At night the robot backs up to a charging station. This panel gives the contacts, the main switch and a hand-charging socket one flat face on an otherwise round, tapering base.

Datum: the floor under the base's axis, y to the rear, z up.

- The base skin has a 261 mm outer radius at z = 48, its lower edge, and leans inward 3° going up. It has a notch 130 mm wide, from z = 48 to 92, centred on x = 0.
- The station needs a flat face at y = 265.
- Two contact strips, 60 x 9 mm, lie at z = 66 and 84. Each has M3 studs at x ±22, with nuts behind.
- At z = 75: a rocker switch for a 20 mm hole at x = 48, which snaps behind a 2 mm wall; an M12 socket with a nut at x = -48; a 6 mm infrared receiver at x = 0.
- Bodies and leads pass inward through the notch.
- Loads are thumb pressure and light spring contacts. Mopped floors; painted to match the base; 150 a year.

One side of this piece must be flat and the other must follow a leaning cone. A resin print makes both in one piece without a mould, and sands well for paint.

The panel overlaps the notch by 12 mm on each side and 10 mm above. That border is the bonding face. It follows the skin with 0.1 mm left for adhesive.

Behind the flat face a pocket as wide as the notch leaves a 3 mm wall, so nuts, switch body and leads reach straight into the base. A 3 mm floor closes the lower edge. Round the switch a 26 mm recess thins the wall to the 2 mm that its clips need.

Holes have 0.2 mm of play for the switch, socket and receiver, and 0.4 mm for the M3 studs. The upright outer corners are rounded to 8 mm.

The part in build123d (millimetres):

```python
"""Charging panel."""

import math
from build123d import *

CLEAR = {3: 3.4, 4: 4.5, 5: 5.5, 6: 6.6, 8: 9}  # ISO 273 medium
SIDES = (1, -1)
WALL = 3
TAPE = 0.1
RING_R, RING_Z, SLOT_Z, RING_DRAFT = 261, 48, 110, 3
DOCK_W, DOCK_H, DOCK_Y = 130, 44, 265  # notch for the charging panel
STRIP_ZS, STRIP_PITCH, SWITCH_X, SWITCH_Z = (66, 84), 44, 48, 75
FRONT = (0, -1, 0)
STANDING = (Align.CENTER, Align.CENTER, Align.MIN)


def facing(at, way, x_dir=None):
    """A place whose z points that way."""
    return Plane(at, x_dir=x_dir, z_dir=way).location


def peg(d, at, way, length, mode=Mode.ADD):
    with Locations(facing(at, way)):
        Cylinder(d / 2, length, align=STANDING, mode=mode)


def bore(d, at, way, depth):
    peg(d, at, way, depth, Mode.SUBTRACT)


def ring_wall(inset):
    with BuildPart() as cone:
        with Locations((0, 0, RING_Z)):
            Cone(RING_R - inset, RING_R - inset - (SLOT_Z - RING_Z) * math.tan(math.radians(RING_DRAFT)), SLOT_Z - RING_Z, align=STANDING, rotation=(0, 0, 180))
    return cone.part


with BuildPart() as plate:
    with Locations((0, DOCK_Y - 15, RING_Z)):
        Box(DOCK_W + 24, 30, DOCK_H + 10, align=STANDING)
    fillet(plate.faces().sort_by(Axis.Y)[-1].edges().filter_by(Axis.Z), 8)
    add(ring_wall(-TAPE), mode=Mode.SUBTRACT)
    with Locations((0, DOCK_Y - WALL - 15, RING_Z + WALL)):
        Box(DOCK_W, 30, DOCK_H - WALL, align=STANDING, mode=Mode.SUBTRACT)
    for z in STRIP_ZS:
        for s in SIDES:
            bore(CLEAR[3], (s * STRIP_PITCH / 2, DOCK_Y, z), FRONT, WALL)
    for x, d in ((SWITCH_X, 20.2), (-SWITCH_X, 12.2), (0, 6.2)):  # main switch, charging socket, docking receiver
        bore(d, (x, DOCK_Y, SWITCH_Z), FRONT, WALL)
    bore(26, (SWITCH_X, DOCK_Y - 2, SWITCH_Z), FRONT, WALL)  # the switch snaps behind a 2 mm wall

result = plate.part
```
